This cover closes the upper front of a benchtop analyzer, over a UV lamp and a camera. A technician takes it off to change the lamp. 200 a year.

Datum: the cabinet's front plane at mid-width; heights from the bench.
- Covers heights 402 to 660, flush with sides at ±140. The door below ends at 399; its face is 74 forward at the sides and 96 in the middle.
- Hangs in two keyholes, 5 wide, at ±100, height 642, in 1.5 mm sheet; it lifts 6 to unhook.
- M4 nuts in the cabinet at ±127, height 394.
- Carries a slotted grille, 172 wide and 10 proud, fixed at ±60, heights 430 and 636. Air enters within ±70, heights 545 to 620.
- Carries two 8 mm lamps, 20 apart, on a 46 x 16 strip at 111 left, height 445.
- A camera hood passes its underside, from 24 left to 44 right, 50 forward.
- A chamber light, 56 wide and 18 deep, sits on its floor at 87 right, 22 forward, and shines down through it. A 3 mm light guide runs down behind the floor at 54.5 left. The 0.8 mm transfer capillary comes up behind the chamber light and leaves through the right side at height 430.
- Wiped with 70% ethanol.

At 200 a year an injection mould of this size is not repaid, so the cover is polyurethane, vacuum-cast in a soft tool and painted. That asks for even walls and an open back: 4 mm all round, with a floor that closes the space above the door except at a few openings, the largest for the camera hood.

The face is bowed from 74 to 96 mm to continue the door's. A lip at the top reaches 10 mm further and covers the grille's upper edge. Behind the grille the wall is open over ±70 mm for the air.

Cast threads would wear, so brass M3 inserts sit in two bosses at ±100 and take the shoulder screws that hang in the keyholes. A solid block, 12 x 20 mm, from each screw forward to the face would be three times as thick as the wall, and the painted top and face would sink over it. So each boss is round, 12 mm across and 16 mm long, which leaves 3.5 mm round the insert, and hangs on a rib that runs under the top to the face. The rib is 2.5 mm thick, because one as thick as the wall could still show through the paint. Two lugs, 6 mm thick, reach down to the M4 nuts at height 394. The door hides them when shut. Four short bosses with 3.4 mm holes let the grille be screwed on from inside, so no screw shows.

The part in FreeCAD (millimetres):

```python
"""Upper cover."""

import math
import FreeCAD as App
import Part
from FreeCAD import Vector

X, Z = Vector(1, 0, 0), Vector(0, 0, 1)
BOTH = (-1, 1)
CLEAR = {2.5: 2.7, 3: 3.4, 4: 4.5}
HALF = 140
TOP = 660
WALL, COVER_BACK, COVER_SIDE, BOW = 4, 1, 74, 22
BOW_R = (HALF**2 + BOW**2) / (2 * BOW)
COVER_Z = 402
PANEL_HALF = 86
PANEL_T = 10
LOUVRE_ZS = [617.5 - 10 * k for k in range(8)]
VENT_HALF = 70
TRIM_T = 1
GRILLE_SCREWS = [(s * 60, z) for s in BOTH for z in (430, 636)]
BOSS_BEHIND = 6
LUG_Y, LUG_Z, LUG_T = 127, 394, 6
HANGERS = [(s * 100, 642) for s in BOTH]
HANGER_SUNK = 4
HANGER_RIB = 2.5  # thinner than the wall, so that the painted top and face don't sink over it
STRIP_Y, STRIP_Z, STRIP_L, STRIP_H, SIGNAL_PITCH = -111, 445, 46, 16, 20
LIGHT = Vector(22, 87, COVER_Z + WALL)
LINE_Z = 430  # the transfer capillary leaves at the right
PLATE_X = -10
AXIS_Y = 10
FIBRE_Y = -64.5
HOOD_X = 60
HOOD_HALF = 34


def bow_x(y, proud=0):
    """The covers' bowed face at y."""
    return COVER_SIDE + BOW - BOW_R + math.sqrt((BOW_R + proud) ** 2 - y**2)


def block(x0, x1, y0, y1, z0, z1):
    return Part.makeBox(x1 - x0, y1 - y0, z1 - z0, Vector(x0, y0, z0))


def rods(points, way, d, length):
    return [Part.makeCylinder(d / 2, length, Vector(*p), way) for p in points]


def bowed(proud, half, z0, z1, corner, back=COVER_BACK):
    """A prism with the covers' bowed face."""
    side = bow_x(half, proud)
    right, left = Vector(side, -half, z0), Vector(side, half, z0)
    outline = Part.makePolygon([right, Vector(back, -half, z0), Vector(back, half, z0), left])
    bow = Part.Arc(left, Vector(bow_x(0, proud), 0, z0), right).toShape()
    prism = Part.Face(Part.Wire(outline.Edges + [bow])).extrude(Vector(0, 0, z1 - z0))
    corners = [
        e for e in prism.Edges
        if abs(e.CenterOfMass.z - (z0 + z1) / 2) < 0.001 and abs(e.CenterOfMass.x - side) < 0.001
    ]
    return prism.makeFillet(corner, corners)


STRIP_TURN = math.degrees(math.asin(STRIP_Y / BOW_R))
STRIP = App.Placement(Vector(bow_x(STRIP_Y), STRIP_Y, STRIP_Z), App.Rotation(Z, STRIP_TURN)) * App.Placement(
    Vector(-1.6, 0, 0), App.Rotation()
)
SIGNALS = [(TRIM_T - 10, s * SIGNAL_PITCH / 2, 0) for s in BOTH]
COVER_INSERTS = [(HANGER_SUNK, y, z) for y, z in HANGERS]
INSERT = {3: (5, 9), 4: (6, 9)}  # outside, length


def boss_faces(screws):
    return [(round(bow_x(y) - BOSS_BEHIND, 1), y, z) for y, z in screws]


cover = bowed(0, HALF, COVER_Z, TOP, 4)
rim = [e for e in cover.Edges if e.CenterOfMass.z > TOP - 0.001 and e.CenterOfMass.x > COVER_BACK + 0.001]
cover = cover.makeFillet(3, rim)
cover = cover.fuse(bowed(PANEL_T, PANEL_HALF, TOP - WALL, TOP, 2, COVER_SIDE)).removeSplitter()  # lip over the grille
cover = cover.cut(bowed(-WALL, HALF - WALL, COVER_Z + WALL, TOP - WALL, 2, 0))

openings = [
    block(COVER_SIDE, 110, -VENT_HALF, VENT_HALF, LOUVRE_ZS[-1] - 4, LOUVRE_ZS[0] + 4),
    block(0, PLATE_X + HOOD_X + 2, AXIS_Y - HOOD_HALF - 2, AXIS_Y + HOOD_HALF + 2, COVER_Z, COVER_Z + WALL),
    block(0, LIGHT.x + 5, LIGHT.y - 21, LIGHT.y + 21, COVER_Z, LIGHT.z),
    block(0, 4, AXIS_Y + FIBRE_Y - 5, AXIS_Y + FIBRE_Y + 5, COVER_Z, LIGHT.z),
    block(0, 6, HALF - WALL, HALF, LINE_Z - 3, LINE_Z + 3),
]
cover = cover.cut(openings)

lugs = [(0, s * LUG_Y, LUG_Z) for s in BOTH]
added = rods(lugs, X, 13, LUG_T)
added += [block(0, LUG_T, y - 6.5, y + 6.5, z, COVER_Z + WALL) for _, y, z in lugs]
added += rods([(0, y, z) for y, z in HANGERS], X, 12, 16)
added += [block(0, bow_x(y) - 2, y - HANGER_RIB / 2, y + HANGER_RIB / 2, z, TOP - WALL) for y, z in HANGERS]
added += rods(boss_faces(GRILLE_SCREWS), X, 9, BOSS_BEHIND - 1)
strip_back = block(-WALL, 0, -STRIP_L / 2, STRIP_L / 2, -STRIP_H / 2 - 2, STRIP_H / 2 + 2)
added.append(strip_back.transformed(STRIP.toMatrix()))
cover = cover.fuse(added).removeSplitter()

holes = rods(lugs, X, CLEAR[4], LUG_T)
holes += rods(COVER_INSERTS, X, *INSERT[3])
holes += rods(COVER_INSERTS, -X, CLEAR[4], HANGER_SUNK)
holes += rods(boss_faces(GRILLE_SCREWS), X, CLEAR[3], 2 * BOSS_BEHIND)
strip_seat = block(0, 5, -STRIP_L / 2 - 0.3, STRIP_L / 2 + 0.3, -STRIP_H / 2 - 0.3, STRIP_H / 2 + 0.3)
holes += [s.transformed(STRIP.toMatrix()) for s in [strip_seat] + rods(SIGNALS, X, 8.2, 20)]
cover = cover.cut(holes)

result = cover.removeSplitter()
Part.show(result)
```
